A toy drone has no camera but should look as if it had one. This piece closes the round snout at the front, where two body shells meet and trap it.

Measured along the snout's axis, from the piece's back face, forward positive:
- The shells form a groove for its retention, starting at 0: 13.46 mm across, 12.86 mm between two upright side flats, and 1.08 mm wide at its narrowest.
- In front of the groove the snout's bore is 12.62 mm. The snout ends at 2.2 mm.
- Behind is a wall with a 10.8 mm hole, which takes the push of a crash.
- The piece may stand out to 6 mm.

It must not turn or rattle loose, and its lens should not scrape on walls. Moulds can't have slides. 200,000 a year.

Clear ABS, injection moulded, gives the lens its gloss and needs no second part.

A flange 13.3 mm across and 1 mm thick lies in the groove with 0.08 mm of radial play. Two flats 12.7 mm apart stop it turning. A third flat on top, 6.3 mm from the axis, takes the gate, so its scar stays clear of the groove.

The body is 12.4 mm where it passes the bore, then tapers to a 10.4 mm face at 4.9 mm. Eight shallow grooves run along the cone, open toward the front so that they draw with the mould.

The lens is a 7 mm dome whose crown lies 0.7 mm behind the face, so a flat wall meets the rim first. The back is hollow, with walls near 1 mm.

The part in CadQuery (millimetres):

```python
"""Nose. The dummy lens; z points forward from its back."""

import math

import cadquery as cq

WALL = 1
NOSE_D = 12.4
NOSE_FACE_D = 10.4
NOSE_L = 4.9
NOSE_SPIGOT = 2.3
LENS_RIM_D, LENS_D, LENS_SUNK, LENS_CROWN = 8.6, 7, 1.1, 0.4
NOSE_GROOVES, NOSE_GROOVE_W, NOSE_GROOVE_DEEP = 8, 0.6, 0.25
NOSE_FLANGE_D = 13.3
NOSE_FLANGE_T = 1
NOSE_FLATS = 12.7
NOSE_INSIDE_R = 0.3
NOSE_GATE_FLAT = 6.3  # a third flat, on top, leaves the gate's scar free in the groove

r, face, floor = NOSE_D / 2, NOSE_FACE_D / 2, NOSE_L - LENS_SUNK
lens_r = ((LENS_D / 2) ** 2 + LENS_CROWN**2) / (2 * LENS_CROWN)
lens_mid = (LENS_D / 4, floor + LENS_CROWN - lens_r + math.sqrt(lens_r**2 - (LENS_D / 4) ** 2))
nose = (
    cq.Workplane("XZ")
    .polyline([(0, floor + LENS_CROWN), (0, floor - 0.7), (LENS_D / 2 + 0.3, floor - 0.9), (face - 0.55, floor), (r - WALL - 0.05, NOSE_SPIGOT - 0.1),
               (r - WALL, 0), (r + 0.03, 0), (r, NOSE_SPIGOT), (face, NOSE_L), (LENS_RIM_D / 2, NOSE_L), (LENS_D / 2, floor)])
    .threePointArc(lens_mid, (0, floor + LENS_CROWN))
    .close()
    .revolve(360, (0, 0), (0, 1))
)
nose = (
    nose.edges("%CIRCLE")
    .filter(lambda e: LENS_D / 2 - 0.1 < e.radius() < r - 0.9 and 0.1 < e.Center().z < NOSE_L - 0.1)
    .fillet(NOSE_INSIDE_R)
)

groove = (
    cq.Workplane("XZ")
    .polyline([(r - NOSE_GROOVE_DEEP, NOSE_SPIGOT + 0.1), (r + 1, NOSE_SPIGOT + 0.1), (r + 1, NOSE_L + 0.1), (face - NOSE_GROOVE_DEEP, NOSE_L + 0.1)])
    .close()
    .extrude(NOSE_GROOVE_W / 2, both=True)
)
for i in range(NOSE_GROOVES):
    nose = nose.cut(groove.rotate((0, 0, 0), (0, 0, 1), i * 360 / NOSE_GROOVES))

flats = (
    cq.Workplane("XY")
    .center(0, NOSE_GATE_FLAT - NOSE_FLANGE_D / 2)
    .rect(NOSE_FLATS, NOSE_FLANGE_D)
    .extrude(NOSE_FLANGE_T)
)
flange = (  # the flange
    cq.Workplane("XY")
    .circle(NOSE_FLANGE_D / 2)
    .circle(r - WALL / 2)
    .extrude(NOSE_FLANGE_T)
    .intersect(flats)
)

result = nose.union(flange)
```
